- First segment of a prosthetic index finger, between the knuckle and the middle joint.
- Datum: knuckle axis, x toward the fingertip, z to the palm side. The middle joint's axis is at x = 35.
- Hinges: a rubber link at each end, with a 6 mm round end whose centre lies 8 mm inside the segment, on a 2 mm web. The links are up to 18.6 mm wide, slide in from the side, and have a 2.4 mm split in the middle of each end. Each also has a 2 mm plate across its middle, which lies between the backs of the two segments, 1 mm to each side of the joint's axis, and stops the finger when it is straight.
- The finger bends by 80° at the knuckle, where the palm's end face is bevelled by 38°, and by 90° at the middle joint, where the tip is bevelled by 40°.
- A doubled 0.5 mm cord passes at z = 8 and pulls with up to about 45 N.
- Handling knocks, rain, 0 to 40 °C.
- 12 a year.

The neighbours' bevels leave 80 - 38 = 42° for this segment at the knuckle and 90 - 40 = 50° at the middle joint. Cut on the palm side, these bevels close against their partners and stop the finger.

The body is a rounded oval, 19 mm wide and 23 mm deep at the knuckle, a little slimmer toward the tip. Each end has a keyhole from flank to flank, with a 6 mm seat and a 2.4 mm neck, so there is 0.2 mm of play on each face of the web. The mouth flares, which lets the web bend over its length and not at a sharp edge. A ridge 0.5 mm high in each seat catches the link's split. Between the two seats 13 mm of solid remain.

The cord has a straight 2.5 mm bore at z = 8, with 3.7 mm of wall between it and the seats. Its mouths lie in the bevels, where plain palm-side edges would be sharp, at 90 - 42 = 48° and 90 - 50 = 40°. The loaded cord turns and slides on them as the finger bends, and would fray, so both mouths are rounded to a radius of 1 mm, twice the cord's thickness. PLA is stiff enough, and the segment prints standing on its root, so the bore is upright and comes out round without support. The root's palm-side lip does need support: the keyhole cuts it off from the back, and it starts 2.6 × tan 42° - 1 = 1.3 mm above the bed.

CAD program (CadQuery, mm):

```python
"""Index base."""

import math
import cadquery as cq

PLAY = 0.2  # a side, between a link's web and the neck of its keyhole
DIGITS = {
    "Index": dict(at=(-100, -27, -40), fan=-2, width=19, back=10, front=13, arm=8, base=35, tip=45, bent=(63, 75)),
    "Middle": dict(at=(-100, -5.5, -40), fan=1, width=20, back=10, front=13, arm=8, base=39, tip=50, bent=(55, 57)),
    "Ring": dict(at=(-94, 15.5, -37), fan=6, width=18, back=9.5, front=12.5, arm=7.5, base=35, tip=46, bent=(52, 54)),
    "Little": dict(at=(-81, 34.5, -29), fan=12, width=16, back=8.5, front=11.5, arm=7, base=29, tip=39, bent=(51, 50)),
    "Thumb": dict(at=(-36, -35, 34.5), width=24, back=11, front=15, arm=10, base=29, tip=48, bent=(45, 35)),
}
FINGER_BEVELS, LITTLE_BEVELS, THUMB_BEVELS = ((38, 42), (50, 40)), ((34, 46), (50, 40)), ((24, 24), (28, 22))
DIGIT_FULLNESS = 2.6
BASE_ROWS = [(0, 1, 1, 1), (0.5, 0.97, 0.88, 0.96), (1, 0.97, 0.88, 0.9)]
LINK_REACH, LINK_BALL, LINK_WEB, LINK_BEND = 8, 6, 2, 4.8  # joint to ball, ball, web, joint to where the web runs straight
CUSHION = 2
RIDGE_H, RIDGE_W, RIDGE_RAMP = 0.5, 2.2, 0.7  # a ridge in the middle of each keyhole
NECK, MOUTH_BACK, MOUTH_FRONT = LINK_WEB + 2 * PLAY, 2, 2.6  # a keyhole's mouth flares, so that the web bends over its whole length
CORD_BORE, CORD_ROUND = 2.5, 1  # the bore's mouths are rounded, for the loaded cord turns and slides on them


def sin(degrees):
    return math.sin(math.radians(degrees))


def cos(degrees):
    return math.cos(math.radians(degrees))


def tan(degrees):
    return math.tan(math.radians(degrees))


def steps(start, end, count):
    return [start + (end - start) * k / count for k in range(count + 1)]


def row_at(rows, x):
    """The sizes at x, on curves that pass through the rows and never overshoot them."""
    x = min(max(x, rows[0][0]), rows[-1][0])
    k = min(sum(row[0] <= x for row in rows), len(rows) - 1) - 1
    span = rows[k + 1][0] - rows[k][0]
    t, sizes = (x - rows[k][0]) / span, []
    for column in range(1, len(rows[0])):
        near = [min(max(i, 0), len(rows) - 2) for i in (k - 1, k, k + 1)]
        rates = [(rows[i + 1][column] - rows[i][column]) / (rows[i + 1][0] - rows[i][0]) for i in near]
        p, q = (2 * a * b / (a + b) * span if a * b > 0 else 0 for a, b in zip(rates, rates[1:]))
        sizes.append((1 - t) ** 2 * ((1 + 2 * t) * rows[k][column] + t * p) + t * t * ((3 - 2 * t) * rows[k + 1][column] + (t - 1) * q))
    return sizes


def oval_point(angle, half, under, over, fullness):
    """(y, z) on an oval: fullness 2 is an ellipse, more is squarer."""
    c, s = cos(angle), sin(angle)
    r = (abs(c) ** fullness + abs(s) ** fullness) ** (-1 / fullness)
    return half * r * c, (over if s > 0 else under) * r * s


def outline(x, points):
    edge = cq.Edge.makeSpline([cq.Vector(x, y, z) for y, z in points], periodic=True, parameters=list(range(len(points) + 1)))
    return cq.Wire.assembleEdges([edge])


def oval(x, half, under, over, fullness, count=24):
    return outline(x, [oval_point(a, half, under, over, fullness) for a in steps(-90, 270, count)[:-1]])


def bevels(name):
    return {"Thumb": THUMB_BEVELS, "Little": LITTLE_BEVELS}.get(name, FINGER_BEVELS)


def digit_sizes(name, rows, share):
    d = DIGITS[name]
    return [size * factor for size, factor in zip((d["width"] / 2, d["back"], d["front"]), row_at(rows, share))]


def joint_room(bevel, width, reach=30):
    """What a joint takes from the segment on its +x side: end face, bevel, and a keyhole from flank to flank."""
    lower = [(-reach, -reach), (CUSHION / 2, -reach), (CUSHION / 2, -MOUTH_BACK), (LINK_BEND, -NECK / 2), (LINK_REACH, -NECK / 2)]
    upper = [(LINK_REACH, NECK / 2), (LINK_BEND, NECK / 2), (max(MOUTH_FRONT * tan(bevel), CUSHION / 2), MOUTH_FRONT), (reach * tan(bevel), reach), (-reach, reach)]
    room = cq.Workplane("XZ").polyline(lower + upper).close().extrude(width / 2, both=True)
    seat = [(0, width / 2), (LINK_BALL / 2, width / 2), (LINK_BALL / 2, RIDGE_W / 2), (LINK_BALL / 2 - RIDGE_H, RIDGE_W / 2 - RIDGE_RAMP)]
    keyhole = (
        cq.Workplane("XY")
        .polyline([(LINK_REACH - r, y) for r, y in seat] + [(LINK_REACH - r, -y) for r, y in seat[::-1]])
        .close()
        .revolve(360, (LINK_REACH, 0, 0), (LINK_REACH, 1, 0))
    )
    return room.union(keyhole)


name = "Index"

d = DIGITS[name]
sections = [oval(s * d["base"], *digit_sizes(name, BASE_ROWS, s), DIGIT_FULLNESS) for s in steps(0, 1, 4)]
bore = cq.Workplane("YZ").center(0, d["arm"]).circle(CORD_BORE / 2).extrude(d["base"])
base = (
    cq.Workplane(obj=cq.Solid.makeLoft(sections))
    .cut(joint_room(bevels(name)[0][1], 2 * d["width"]))
    .cut(joint_room(bevels(name)[1][0], 2 * d["width"]).rotate((0, 0, 0), (0, 0, 1), 180).translate((d["base"], 0, 0)))
    .cut(bore)
    .edges("%ELLIPSE")  # only the bore's mouths in the bevels are ellipses
    .fillet(CORD_ROUND)
)

result = base
```
